On the side of a robot's lower arm a cable harness has to be held down just above the shoulder. The casting offers four raised bosses, each with an M6 thread 10 mm deep. Their centres form a rectangle 36 mm along the arm and 104 mm across it; take its middle as the origin.

The harness runs along the arm, over the origin. It is gripped 42 mm toward the shoulder by a standard steel saddle 30 mm wide, whose two M6 screws are 76 mm apart across the harness. There is no reaching behind once the part is on. Please provide the seat for that saddle.

The cables tug with up to 100 N as the arm swings. Weld spatter and dust are normal. 3,000 a year.

No access from behind means threads in the part itself. A flat 6 mm plate gives the saddle's M6 screws one diameter of thread, and this sets the thickness. Strength does not: 100 N at 24 mm beyond the nearer screws bends a 128 × 6 mm section with only 3 MPa.

The plate is cut by laser from S235, 104 × 128 mm with 6 mm corners, and needs no bend because the bosses are level. Four 6.6 mm holes match the bosses. The two threads sit 42 mm toward the shoulder and 38 mm to each side.

The saddle's edge then stays 4 mm clear of the nearer screw heads, so either can be undone without the other. The plate ends 9 mm beyond the saddle. Tumbling rounds the edges near the cables, and powder coating protects the steel.

The model, in build123d:

```python
"""Clamp plate. It lies on the bosses at z = 0, with x along the arm, away from the shoulder.
The origin is the plate's middle, 14 mm nearer the shoulder than the middle of the bosses."""

import math
from typing import NamedTuple
from build123d import *

CLEAR = {4: 4.5, 5: 5.5, 6: 6.6, 8: 9, 10: 11, 12: 13.5, 16: 17.5, 20: 22}
BRACKET_T = 6  # plate that is tapped M6
BUNDLE = 46


def corners(w, h, u=0.0, v=0.0):
    return [(u + a * w / 2, v + b * h / 2) for a, b in ((-1, -1), (1, -1), (1, 1), (-1, 1))]


def saddle_feet(d):
    return [(-d / 2 - 15, 0), (d / 2 + 15, 0)]


def look(way, x=0.0, y=0.0, z=0.0):
    """The plane through a point that looks along "+X" ... "-Z"; its u is X, or Y if it looks along X."""
    normal = [(1 if way[0] == "+" else -1) * (way[1] == a) for a in "XYZ"]
    return Plane((x, y, z), (0, 1, 0) if way[1] == "X" else (1, 0, 0), normal)


def arcs_face(arcs):
    """The face inside arcs (start, middle, end) and points that straight lines link."""
    edges = []
    for this, following in zip(arcs, arcs[1:] + arcs[:1]):
        if len(this) == 3:
            edges.append(Edge.make_three_point_arc(*this))
        if (this[-1] - following[0]).length > 1e-6:
            edges.append(Edge.make_line(this[-1], following[0]))
    face = Face(Wire(edges))
    return face if face.normal_at().Z > 0 else -face


def outline(points, on=Plane.XY, r=0.0):
    """A polygon of (u, v) or (u, v, corner radius)."""
    arcs = []
    for k, p in enumerate(points):
        here, radius = Vector(p[:2]), p[2] if len(p) > 2 else r
        a, b = ((Vector(points[i % len(points)][:2]) - here).normalized() for i in (k - 1, k + 1))
        half = math.radians(a.get_angle(b)) / 2
        arcs.append([here + a * (radius / math.tan(half)), here + (a + b).normalized() * (radius / math.sin(half) - radius), here + b * (radius / math.tan(half))] if radius else [here])
    return on * arcs_face(arcs)


def disc(d, on=Plane.XY, at=(0, 0)):
    return on * Pos(*at) * Face(Wire.make_circle(d / 2))


CLAMP_HOLES = corners(36, 104, 14)
K_FACTOR = 0.38


class Sheet(NamedTuple):
    """A flat pattern. holes: (u, v, diameter); taps: (u, v, thread); bends: (u, angle), at a radius of one thickness."""
    t: float
    edge: list
    holes: list = ()
    taps: list = ()
    bends: list = ()
    windows: list = ()


def allowance(t, angle=90):
    return math.radians(abs(angle)) * t * (1 + K_FACTOR)


def sized(points, size):
    return [(*q, size) for q in points]


def flat_pattern(sheet, tapped=True):
    with BuildSketch(mode=Mode.PRIVATE) as flat:
        add(outline(sheet.edge))
        for face in [disc(d, at=(u, v)) for u, v, d in [*sheet.holes, *(sheet.taps if tapped else ())]] + [outline(w) for w in sheet.windows]:
            add(face, mode=Mode.SUBTRACT)
    return flat.face()


def legs(sheet):
    """Each flat stretch between the bends: from, to, and where folding takes it."""
    found, start, where = [], -2000, Location()
    for u, angle in sheet.bends:
        half, z = allowance(sheet.t, angle) / 2, 2 * sheet.t if angle > 0 else -sheet.t
        found.append((start, u - half, where))
        start, where = u + half, where * Pos(u - half, 0, z) * Rot(0, -angle, 0) * Pos(-u - half, 0, -z)
    return [*found, (start, 2000, where)]


PLATE_SADDLE = -28
CLAMP_PLATE = Sheet(BRACKET_T, sized(corners(104, 128), 6), sized(CLAMP_HOLES, CLEAR[6]), [(PLATE_SADDLE, u, 6) for u, _ in saddle_feet(BUNDLE)])
sheet = CLAMP_PLATE

flat = flat_pattern(sheet)
with BuildPart() as p:
    for (u0, u1, where), (_, angle) in zip(legs(sheet), [*sheet.bends, (0, 0)]):
        leg = (flat & outline(corners(u1 - u0, 4000, (u0 + u1) / 2))).faces()[0]
        extrude(where * leg, sheet.t, dir=Plane(where).z_dir)
        if angle:
            line = leg.edges().sort_by(Axis.X)[-1]
            hinge = Axis((u1, 0, 2 * sheet.t if angle > 0 else -sheet.t), (0, -angle, 0))
            revolve(where * outline(corners(line.length, sheet.t), look("+X", u1, line.center().Y, sheet.t / 2)), hinge.located(where), abs(angle))

result = p.part
```
